The suspension of a delivery robot rocks a few degrees on eight identical joints. In each, an arm with bronze bushes of 16 mm bore, 35 mm wide over their flanges, sits between two 8 mm cheeks with 16 mm bores, whose outer faces are 51.4 mm apart. The pin must stay in place sideways and come out for service with hand tools. At some joints a wheel turns 31 mm from the joint's middle. A blow from a sill loads a joint with up to 3,400 N across the pin. Floors are mopped, so the pin gets damp; 1,600 are needed a year.

3,400 N in double shear puts only 3,400 / 400 mm² = 8.5 MPa on a 16 mm pin, and bending gives about 1,700 N x 13 mm / 398 mm³ = 56 MPa. The pin must also resist wear in the bushes, so I take 42CrMo4, ground and nickel plated against damp.

The diameter is 15.95 mm, which turns freely in 16 mm bores. A head on one end would need larger bar, so both ends have a groove for a standard 16 mm circlip, 1.1 mm wide and 15.2 mm across its floor. With 1 mm rings in them, the grooves leave 0.6 mm of end play over the cheeks. The pin is 57.4 mm long, 3 mm past each cheek, which keeps it 2 mm clear of the wheel. Chamfers of 0.5 mm lead it in.

CAD program (build123d, mm):

```python
"""Pivot pin."""

from build123d import *

ROCKER_T = 32
PIN_D, PIN_PLAY, PIN_END, ROCKER_BUSH, ROCKER_FLOAT = 16, 0.05, 3, (20, 14, 26, 1.5), 0.2  # bush: outside, length, flange and its thickness
FORK_CHEEK = 8
SIDES = (1, -1)


def level(z):
    return Plane.XY.offset(z)


PIN_CLIP = (15.2, 1)
FORK_GAP = ROCKER_T + 2 * (ROCKER_BUSH[3] + ROCKER_FLOAT)
FORK_W = FORK_GAP + 2 * FORK_CHEEK
CLIP_SEAT = FORK_W / 2 + 0.2
PIN_L = FORK_W + 2 * PIN_END

with BuildPart() as pin:
    Cylinder((PIN_D - PIN_PLAY) / 2, PIN_L)
    chamfer(pin.edges().filter_by(GeomType.CIRCLE), 0.5)
    for s in SIDES:
        with BuildSketch(level(s * CLIP_SEAT)):
            Circle(PIN_D)
            Circle(PIN_CLIP[0] / 2, mode=Mode.SUBTRACT)
        extrude(amount=s * (PIN_CLIP[1] + 0.1), mode=Mode.SUBTRACT)

result = pin.part
```
